- A fabric bellows slides to and fro over the top of a granite beam. Two of these pieces carry its folds, so that they do not drag on the stone.
- Datum: the beam's top surface and its rear edge. The beam is 280 mm wide and 2,400 mm long.
- Centre lines: 30 mm in from each long edge. The bellows' folds run 10 mm above the stone.
- Bolt recesses of 42 mm diameter are centred 60 mm from the rear edge and 80 mm from the front edge.
- Air bearings run between 77 and 203 mm from the rear edge. The carriage passes 35 mm above the stone, its sheet cover 15 mm and its air hoses 14 mm.
- Supported length: from 5 to 2,240 mm along the beam. The cloth is fixed 20 mm before the one end and 8 mm beyond the other, so a few folds cross the rails' ends on a full stroke.
- Load: a few kilograms of cloth. The stone must not be bent when the temperature changes.
- 40 a year.

The cloth weighs almost nothing, so wear and temperature settle this piece. It is a 12 x 8 mm aluminium flat bar, sawn to 2,235 mm and anodised to give the fabric a hard, smooth track.

The cloth is fixed beyond both ends of the bar, so on a full stroke a few folds slide off it and on again, and on a square sawn end they could catch and tear. The top edge at each end is therefore rounded to 3 mm, before the bar is anodised.

Aluminium grows about 17 µm per metre and kelvin more than granite, or 38 µm per kelvin over this length. Fixed rigidly, the bar would pull on the beam. It is therefore stuck down with 2 mm foam tape, which shears and lets it grow. Tape also saves drilling the stone.

The tape's 2 mm and the bar's 8 mm make the 10 mm at which the folds run. That leaves 5 mm under the carriage's cover and only 4 mm under its air hoses, which must be clipped so that they cannot sag onto the bar.

At 12 mm wide it passes the rear bolt recesses with 3 mm to spare: its edge is 36 mm from the beam's edge, and theirs begins at 39. The front ones lie farther in. The air bearings' track is farther away still.

The bar has no holes or steps, so both rails are alike and fit either way round.

The part in CadQuery (millimetres):

```python
"""Glide rail.

The origin is the middle of the bar's underside at one end: on the rail's centre line, 2 mm above the stone and 5 mm along the beam.
x runs across the beam, y along it and z up.
"""

import cadquery as cq

GLIDE_Y = (5, 2240)
GLIDE_W = 12
GLIDE_H = 8
GLIDE_ROUND = 3  # top edge at each end, where folds slide on and off


def make_glide_rail():
    return (
        cq.Workplane("XY")
        .box(GLIDE_W, GLIDE_Y[1] - GLIDE_Y[0], GLIDE_H, centered=(True, False, False))
        .faces(">Z")
        .edges("|X")
        .fillet(GLIDE_ROUND)
    )


result = make_glide_rail()
```
